People push and steer a trolley of about 100 kg by this piece, with up to 200 N at the grip. It stands on two steel pegs 640 mm apart; each offers a 25 mm collar, and above it a plug 20.6 mm across and 25 mm long, to be joined for good. From the collar tops, the grip should be 500 to 650 mm up. It should lie at least 220 mm behind the pegs, to keep hands and shins away from a connector box, and nothing may reach further back than 300 mm. The trolley is used indoors and handled daily. Build 20 a year.

One steel tube, bent four times, makes both legs and the grip without a joint in the hand's way. A tube of 25 × 2 mm has a 21 mm bore, which slips over the plugs, and its outside is flush with the collars for welding.

The legs rise straight to a knee at 415 mm, then lean back 60° from the vertical for 300 mm. That puts the grip 565 mm up and 260 mm back. With the tube's radius it reaches 272 mm.

At the foot each leg takes 200 × 0.565 / 2 = 56.5 N m. The section modulus is 770 mm³, so the stress is 73 MPa against a yield of 235 MPa.

All bends share a 75 mm centre-line radius, so one tool does. About 180 mm of straight tube stays between knee and corner for the clamp. Powder coating follows the welding.

The model, in CadQuery:

```python
"""Handle."""

import math
import cadquery as cq

TROLLEY_W = 760
PROFILE_W = 120
SIDE_X = (TROLLEY_W - PROFILE_W) / 2
HANDLE_D, HANDLE_WALL, HANDLE_R, HANDLE_KNEE = 25, 2, 75, 415
HANDLE_LEAN, HANDLE_REACH = 60, 300

lean = math.radians(HANDLE_LEAN)
leg = [(0, 0), (0, HANDLE_KNEE), (HANDLE_REACH * math.sin(lean), HANDLE_KNEE + HANDLE_REACH * math.cos(lean))]
points = [(-SIDE_X, y, z) for y, z in leg] + [(SIDE_X, y, z) for y, z in reversed(leg)]
path = cq.Wire.makePolygon([cq.Vector(*p) for p in points]).fillet(HANDLE_R)

result = (
    cq.Workplane("XY", origin=(-SIDE_X, 0, 0))
    .circle(HANDLE_D / 2)
    .circle(HANDLE_D / 2 - HANDLE_WALL)
    .sweep(cq.Workplane(obj=path))
)
```
